A robot's cable harness is held at one end by a rubber plug with eight holes. Design the clamp that closes round the plug and squeezes it.

- Rubber plug: 26.4 mm diameter when free, 14 mm long. It should be squeezed to 25 mm.
- Mounting: two standoffs with M4 threads, 36 mm apart. The plug's axis lies midway between them, square to them, and 16 mm off their end faces.
- Two M4 screws hold it, put in from the side away from the standoffs.
- The harness twists by up to 270° per metre beyond the clamp, and neither plug nor lines may creep.
- A fitter opens it to change the harness.
- 300 robots a year, dry and out of sight.

Two equal halves mean one part number and no wrong way round. The profile is flat, so each is laser cut from 12 mm 5052 plate; only the screw holes, which run in the plane of the plate, are drilled afterwards in a jig.

Each half is 50 × 16 mm with a half-round of 12.5 mm radius. Closed, the pair makes a 25 mm bore and takes 1.4 mm off the plug's diameter. The halves meet face to face, so the squeeze is set by the shape and not by the fitter's hand.

The 4.5 mm holes lie 18 mm from the middle. That leaves 3.25 mm between hole and bore, 3.75 mm to each face of the plate, and 3.5 mm of metal over the crown of the bore. Twelve millimetres covers most of the plug's length. The outer corners are rounded to 2 mm.

CAD program (build123d, mm):

```python
"""Clamp half."""

import math
from functools import cache
from typing import NamedTuple
from build123d import *

PITCH = {3: 0.5, 4: 0.7, 5: 0.8, 6: 1.0, 8: 1.25, 10: 1.5, 32: 1.5}
CLEAR = {3: 3.4, 4: 4.5, 5: 5.5, 6: 6.6, 8: 9.0}
LEAD_IN = 0.5  # chamfer at the mouth of holes of the kind "bore"; the clamp has none, and its round is cut plain
CUT = Mode.SUBTRACT


class Holes(NamedTuple):
    """Holes of one kind (drill, tap, ream, flat, sink, bore) that run from the level mouth to the level end."""
    kind: str
    at: list
    d: float
    mouth: float
    end: float
    through: bool = False
    plane: Plane = Plane.XY

    @property
    def way(self):
        return 1 if self.end > self.mouth else -1

    @property
    def run_out(self):
        return 3 * PITCH[self.d] if self.kind == "tap" and not self.through else 0


def revolved(profile):
    """The solid of revolution about z of an outline of (radius, z)."""
    return Solid.revolve(Face(Wire.make_polygon([(r, 0, z) for r, z in profile])), 360, Axis.Z)


def outline(corners, radius=0.0):
    """A face in XY through corners (x, y) or (x, y, radius), rounded."""
    return Face(Wire([e for e in rounded_path([Vector(c[0], c[1]) for c in corners], [c[2] if len(c) > 2 else radius for c in corners], True)]))


def rounded_path(points, radii, closed=False):
    """Lines between points, with an arc of the given radius at each corner."""
    spans, count = [], len(points)
    for k, (p, r) in enumerate(zip(points, radii)):
        a, b = points[k - 1] - p, points[(k + 1) % count] - p
        if not r or not closed and k in (0, count - 1):
            spans.append((p, None, p))
            continue
        a, b = a.normalized(), b.normalized()
        half = math.radians(a.get_angle(b)) / 2
        spans.append((p + a * (r / math.tan(half)), p + (a + b).normalized() * (r / math.sin(half) - r), p + b * (r / math.tan(half))))
    edges = []
    for k, (start, middle, end) in enumerate(spans):
        if middle is not None:
            edges.append(Edge.make_three_point_arc(start, middle, end))
        if (closed or k < count - 1) and (spans[(k + 1) % count][0] - end).length > 1e-6:
            edges.append(Edge.make_line(end, spans[(k + 1) % count][0]))
    return edges


def prism(face, z0, z1):
    return Solid.extrude(face.moved(Pos(0, 0, z0)), (0, 0, z1 - z0))


def hole_shape(h):
    r, z0, z1, way = h.d / 2, h.mouth, h.end + h.way * 0.01 * h.through, h.way
    if h.kind == "sink":
        return revolved([(0, z0), (r, z0), (0, z0 + way * r)])
    top = [(r + LEAD_IN, z0), (r, z0 + way * LEAD_IN)] if h.kind == "bore" else [(r, z0)]
    core, tip = (h.d - PITCH.get(h.d, 0)) / 2, z1 + way * h.run_out
    return revolved([(0, z0), *top, (r, z1), *([(core, z1), (core, tip)] if h.run_out else []), (0, tip)])


def cut_holes(*tables):
    """Cuts the holes out of the part that is being built."""
    for h in tables:
        add([hole_shape(h).moved(h.plane.location * Pos(*p)) for p in h.at], mode=CUT)


TRAY_WIDTH = 50
CLAMP_T = 12
CLAMP_HALF = 16
CLAMP_BORE = 25
CLAMP_SPAN = 36
CLAMP_HOLES = Holes("drill", [(side * CLAMP_SPAN / 2, -CLAMP_T / 2) for side in (-1, 1)], CLEAR[4], CLAMP_HALF, 0, True, Plane(Vector(), (1, 0, 0), (0, 1, 0)))


def clamp_outline():
    """Half the harness's clamp, on the +y side of its parting."""
    half = TRAY_WIDTH / 2
    return outline([(-half, 0), (half, 0), (half, CLAMP_HALF, 2), (-half, CLAMP_HALF, 2)]).cut(Face(Wire.make_circle(CLAMP_BORE / 2))).face()


@cache
def make_clamp_half():
    with BuildPart() as half:
        add(prism(clamp_outline(), 0, CLAMP_T))
        cut_holes(CLAMP_HOLES)
    return half.part


result = make_clamp_half()
```
